Three-phase mains of up to 480 V enters a plug-in module through four 2.5 mm pins, which this part must hold, insulate and keep from a 12 mm finger. Measured forward from the case's rear face (y), out from the board (h) and up from the inlet's middle (u), the pins lie at u=±4.75, in rows at h=4.8 and 13.4 that bend into the board at y=24.5 and 32.5; the earth tip is at y=3, the phase tips at y=6, and the shelf's socket needs a 7.8 x 7.2 mm cell round each, those at u=-4.75 keyed by a 1.1 x 3 mm rib on their outer side. The rear window spans h=-3.75 to 18.75 and u=±11.5, the 2 mm board begins at y=6, an M3 point of the case lies at y=14, u=14.7, and parting takes up to 150 N, shared with the output plug; yearly need 10,000.

Mains insulation and the plug's force decide this part. It is injection moulded over its four contacts in PBT with 30% glass, a flame-retardant grade, so the pins need no separate fixing. Each pin stands in its own cell, 16.5 mm deep. A 12 mm finger can't enter 7.8 x 7.2 mm, and the phase tips lie another 5.5 mm inside the mouth.

Plugging in pushes the pins forward. Behind the 3 mm floor, two ribs therefore enclose the bends with about 0.8 mm of plastic at the sides and 1.8 mm behind the last leg, so that the moulding takes this force before the solder joints do. A foot 3 mm thick leads it on to the M3 point of the case.

An apron at the mouth reaches 2.7 mm past the board's face. It covers the 2 mm edge, which would otherwise lie open behind the window.

The model, in CadQuery:

```python
"""Inlet housing. x runs forward from the case's rear face, y up from the inlet's middle and z out from the board: the brief's y, u and h."""

import math
import cadquery as cq

M3_CLEAR = 3.4
AC_U = 89.3
BOARD_T = 2.0
LEAD_OUT = 1.5
LEAD_L = BOARD_T + LEAD_OUT
WIRE_BEND = 1.2  # radius of a bent contact or lead, in diameters
INLET_Y, INLET_W, INLET_H, INLET_FLOOR, INLET_LIP = (0.5, 20), 21.5, 18.3, 3, 2.7
INLET_CELL, INLET_PITCH, INLET_ROWS, INLET_LEGS = (7.8, 7.2), 9.5, (4.8, 13.4), (24.5, 32.5)
INLET_PIN, INLET_KEY, APRON_T = 2.5, (2.2, 3), 2.5
EARTH_PIN = dict(d=INLET_PIN, tip=3, leg=INLET_LEGS[0], high=INLET_ROWS[0], nose=0.4)  # it mates first
SHORT_PHASE_PIN, LONG_PHASE_PIN = (dict(d=INLET_PIN, tip=6, leg=leg, high=high, nose=0.7) for leg, high in zip(INLET_LEGS, INLET_ROWS))
INLET_SCREW, INLET_FOOT = (14, 104), 4  # the foot's rim round its screw
INLET_FOOT_HOLE = (INLET_SCREW[0], INLET_SCREW[1] - AC_U)
CONTACT_COVER = 0.9  # the housing is moulded over its contacts; a rib round each column's bends takes the mating force
FOOT_T = 3
DRAFT = 1
WINDOW_R = 0.6
ROOT_R = 0.5


def rounded_rect(width, height, radius):
    return cq.Sketch().rect(width, height).vertices().fillet(radius)


def pocket(mouth, depth, draft, floor_radius=ROOT_R):
    """The room of a moulded pocket: drafted from its mouth, and rounded at its floor."""
    return mouth.extrude(depth, taper=draft).faces(">X").edges().fillet(floor_radius)


def angled_pin(d, tip, leg, high, nose):
    """A wire contact that points to the rear and is bent down into the board."""
    bend = WIRE_BEND * d
    path = (
        cq.Workplane("XZ")
        .moveTo(tip, high)
        .lineTo(leg - bend, high)
        .tangentArcPoint((leg, high - bend), relative=False)
        .lineTo(leg, -LEAD_L)
    )
    return (
        cq.Workplane("YZ", origin=(tip, 0, high))
        .circle(d / 2)
        .sweep(path)
        .faces("<X")
        .edges()
        .chamfer(nose)
    )


def make_earth_pin():
    return angled_pin(**EARTH_PIN)


def make_short_phase_pin():
    return angled_pin(**SHORT_PHASE_PIN)


def make_long_phase_pin():
    return angled_pin(**LONG_PHASE_PIN)


def housing_foot(heel, toe, root, end):
    """It leads a moulding's load into a standoff of the case, past board and solder joints."""
    lean = (toe - heel) / 2 * math.tan(math.radians(DRAFT / 2))
    return (
        cq.Workplane("XZ", origin=(0, root, 0))
        .polyline([(heel, 0), (toe, 0), (toe, FOOT_T - lean), (heel, FOOT_T + lean)])
        .close()
        .extrude(root - end)
    )


def contact_rib(root, pins):
    """It encloses the bends of one column of contacts behind a housing's floor. pins: the sizes of each, and its place across."""
    left, right = (side * max(side * at + pin["d"] / 2 + CONTACT_COVER for pin, at in pins) for side in (-1, 1))
    top, end = (max(pin[size] + pin["d"] / 2 + 2 * CONTACT_COVER for pin, _ in pins) for size in ("high", "leg"))
    return (
        cq.Workplane("YZ", origin=(root, (left + right) / 2, (top + CONTACT_COVER) / 2))
        .placeSketch(rounded_rect(right - left, top - CONTACT_COVER, CONTACT_COVER))
        .extrude(end - root, taper=DRAFT / 2)
    )


def inlet_contacts():
    upper, lower = (0, INLET_PITCH / 2, 0), (0, -INLET_PITCH / 2, 0)
    return [
        make_earth_pin().translate(upper),
        make_short_phase_pin().translate(lower),
        make_long_phase_pin().translate(upper),
        make_long_phase_pin().translate(lower),
    ]


mouth, back = INLET_Y
screw_x, screw_y = INLET_FOOT_HOLE
cells = [(side * INLET_PITCH / 2, z) for side in (1, -1) for z in INLET_ROWS]

housing = (
    cq.Workplane("YZ", origin=(mouth, 0, INLET_H / 2))
    .placeSketch(rounded_rect(INLET_W, INLET_H, WINDOW_R))
    .extrude(back - mouth, taper=DRAFT / 2)
)
apron = (  # an apron covers the board's edge
    cq.Workplane("YZ", origin=(mouth, 0, (INLET_H - INLET_LIP) / 2))
    .placeSketch(rounded_rect(INLET_W, INLET_H + INLET_LIP, WINDOW_R))
    .extrude(APRON_T)
)
foot = housing_foot(screw_x - INLET_FOOT, screw_x + INLET_FOOT, INLET_W / 2 - 2 * WINDOW_R, screw_y + INLET_FOOT)
screw_hole = cq.Workplane("XY").center(screw_x, screw_y).circle(M3_CLEAR / 2).extrude(2 * FOOT_T)
housing = housing.union(apron).union(foot).cut(screw_hole)

mouths = cq.Workplane("YZ", origin=(mouth, 0, 0)).placeSketch(
    cq.Sketch()
    .push(cells)
    .rect(*INLET_CELL)
    .reset()
    .push([(-(INLET_PITCH + INLET_CELL[0]) / 2, z) for z in INLET_ROWS])  # keys in the two lower cells
    .rect(*INLET_KEY, mode="s")
    .reset()
    .vertices()
    .fillet(ROOT_R)
)
housing = housing.cut(pocket(mouths, back - mouth - INLET_FLOOR, DRAFT / 2, ROOT_R / 2))

for side in (1, -1):
    housing = housing.union(contact_rib(back, [(LONG_PHASE_PIN, side * INLET_PITCH / 2)]))
for contact in inlet_contacts():
    housing = housing.cut(contact)

result = housing
```
